A servo motor sticks out through the side of a robot's elbow. The gap round it must be closed against spatter, with a cover that backs a soft gasket.

All sizes in mm from the motor axis:
- The hole in the elbow is 86 square; the machined pad round it is 115 square, corners R15, and lies 1 deep in the elbow's side.
- Where it passes the cover, the motor is 79 across its flats, with corners cut off at 37.8 from the axis.
- The motor is fitted first. Its inner end has a full 80 square flange. Outside, two sockets stand 18 out from its side, the nearer one 7 from the pad.
- The gasket is rubber, 1.7 thick when pressed, and grips the motor by itself.
- Six M4 holes are tapped in the pad at (±50, ±22) and (0, ±50).
- The cover must come off with the motor in place.

We build 1,000 robots a year.

A closed ring cannot be fitted: the square flange blocks it at one end of the motor and the sockets at the other. The cover is therefore split across the middle into two equal halves, which slide in from opposite sides. One part serves for both, 2,000 a year.

Each half is laser-cut from 3 mm S235 and painted. Gasket and sheet take 1.7 + 3 = 4.7 of the 7 under the socket, so about 2 stays free for sliding it in with the gasket not yet pressed.

The outside is 112 square with R14 corners, 1.5 inside the pad's edge all round, so that a gasket of the same outline lies flat on the pad. The inside follows the motor's section with 0.8 of play, because the gasket does the sealing and steel must not touch the motor. Each half ends 0.2 short of the middle, so the two never meet before they sit down.

Three 4.5 holes for M4 screws hold each half: one in the middle and one near each end, so that the gasket is pressed along the split too.

The model, in FreeCAD:

```python
"""Motor collar."""

import math
import FreeCAD as App
import Part
from FreeCAD import Vector

SHEET = 3
M4_CLEAR = 4.5
M6_HEAD = 10
MOTOR_SQUARE = 80
MOTOR_CIRCLE = 90
BRAKE_STEP = 0.5

COLLAR = 112
COLLAR_SCREWS = [(-50, 22), (0, 50), (50, 22)]


def motor_outline(less=0, play=0):
    """The frame's section, its corners cut back for the flange screws."""
    half = MOTOR_SQUARE / 2 - less + play
    flat = (MOTOR_CIRCLE - M6_HEAD - 3) / math.sqrt(2) - 2 * less + play * math.sqrt(2) - half
    octagon = [(half, -flat), (half, flat), (flat, half), (-flat, half), (-half, flat), (-half, -flat), (-flat, -half), (flat, -half)]
    return [Vector(u, v, 0) for u, v in octagon]


def upright(shape):
    return [e for e in shape.Edges if e.BoundBox.ZLength > SHEET / 2]


thick = SHEET
play = 0.8
gap = 0.2

half = Part.makeBox(COLLAR, COLLAR / 2 - gap, thick, Vector(-COLLAR / 2, gap, 0))
half = half.makeFillet(14, [e for e in upright(half) if e.CenterOfMass.y > COLLAR / 4])

points = motor_outline(BRAKE_STEP, play)
opening = Part.Face(Part.makePolygon(points + points[:1])).extrude(Vector(0, 0, thick))
opening = opening.makeFillet(2 + play, upright(opening))

holes = [Part.makeCylinder(M4_CLEAR / 2, thick, Vector(u, v, 0)) for u, v in COLLAR_SCREWS]

result = half.cut(opening).cut(holes)
Part.show(result)
```
